A robot's frame has an opening for two circuit boards, which this part closes and carries. Seen from outside, with x to the right and y up from the lower right screw, the frame has M5 threads at (0, 0), (0, 144), (−245, 144), (−245, 84) and (−182, 0), in a flat gasketed face that reaches 14 mm beyond their centres. The boards sit 12 mm behind the part on M3 standoffs, at x −215 and −75 with y 82 and 132, and at x −171 and −57 with y 18 and 60. A 90 g battery hangs on M4 studs at (−36, 72) and (−36, 136). A rubber keypad, 116 × 14 mm where it passes through, is centred at (−114, 33), and its guard takes M3 screws 64 mm to each side. A spare 16 mm cable entry lies at (−28, 33). The hall is dusty and oily; 1,500 are needed a year.

Everything here lies in one plane, so the part is a flat plate, laser cut from S235 and painted. One cutting program makes the five-sided outline and all the holes, with no tool to build.

It is 3 mm thick. That gives the guard's M3 screws one diameter of thread, and holds self-clinching standoffs and studs, so no screw heads for the boards show outside. The standoffs go into 4.2 mm holes and the battery studs into 4 mm ones.

The edge runs 14 mm outside the screws, as the frame's face does, so the gasket is covered to its rim. At the square corners the 14 mm radius is centred on the screw. The five screw holes are 5.5 mm. The keypad's window is 116 × 14 mm with 3 mm corners, and the spare entry is a plain 16 mm hole for a push-in plug.

The model, in CadQuery:

```python
"""Board cover, seen from outside: x to the right, y up, and z = 0 on the gasket. The lower right screw is at (-160, 446), not at the origin."""

import cadquery as cq

HATCH = [(-160, 590), (-405, 590), (-405, 530), (-342, 446), (-160, 446)]
MEASURING_BOARD, BRAKE_BOARD = ((-305, 553), 150, 60), ((-274, 485), 124, 52)
BUTTON_PITCH, BUTTON_ROW = 20, -6
BATTERY_AT, BATTERY_LUGS = (-196, 550), (-32, 32)


def board_holes(board):
    _, length, width = board
    return [(a * (length / 2 - 5), b * (width / 2 - 5)) for a in (-1, 1) for b in (-1, 1)]


KEYPAD_AT = (BRAKE_BOARD[0][0], BRAKE_BOARD[0][1] + BUTTON_ROW)
GUARD_SCREWS = (-64, 64)
BLANK_AT, BLANK_HOLE = (-188, KEYPAD_AT[1]), 16  # a spare cable entry, shut by a plug
STANDOFFS = [(b[0][0] + x, b[0][1] + z) for b in (MEASURING_BOARD, BRAKE_BOARD) for x, z in board_holes(b)]
BATTERY_STUDS = [(BATTERY_AT[0], BATTERY_AT[1] + z) for z in BATTERY_LUGS]

THICKNESS = 3
CORNERS = [(-146, 604), (-419, 604), (-419, 525), (-349, 432), (-146, 432)]
CORNER_RADIUS = 14

window = (
    cq.Workplane("XY")
    .box(5 * BUTTON_PITCH + 16, 14, THICKNESS, centered=(True, True, False))
    .edges("|Z")
    .fillet(3)
    .translate((*KEYPAD_AT, 0))
)

result = (
    cq.Workplane("XY")
    .polyline(CORNERS)
    .close()
    .extrude(THICKNESS)
    .edges("|Z")
    .fillet(CORNER_RADIUS)
    .cut(window)
    .faces(">Z")
    .workplane(origin=(0, 0, 0))
    .pushPoints(HATCH)
    .hole(5.5)
    .pushPoints(STANDOFFS)
    .hole(4.2)
    .pushPoints(BATTERY_STUDS)
    .hole(4)
    .pushPoints([BLANK_AT])
    .hole(BLANK_HOLE)
    .pushPoints([(KEYPAD_AT[0] + x, KEYPAD_AT[1]) for x in GUARD_SCREWS])
    .hole(3)
)
```
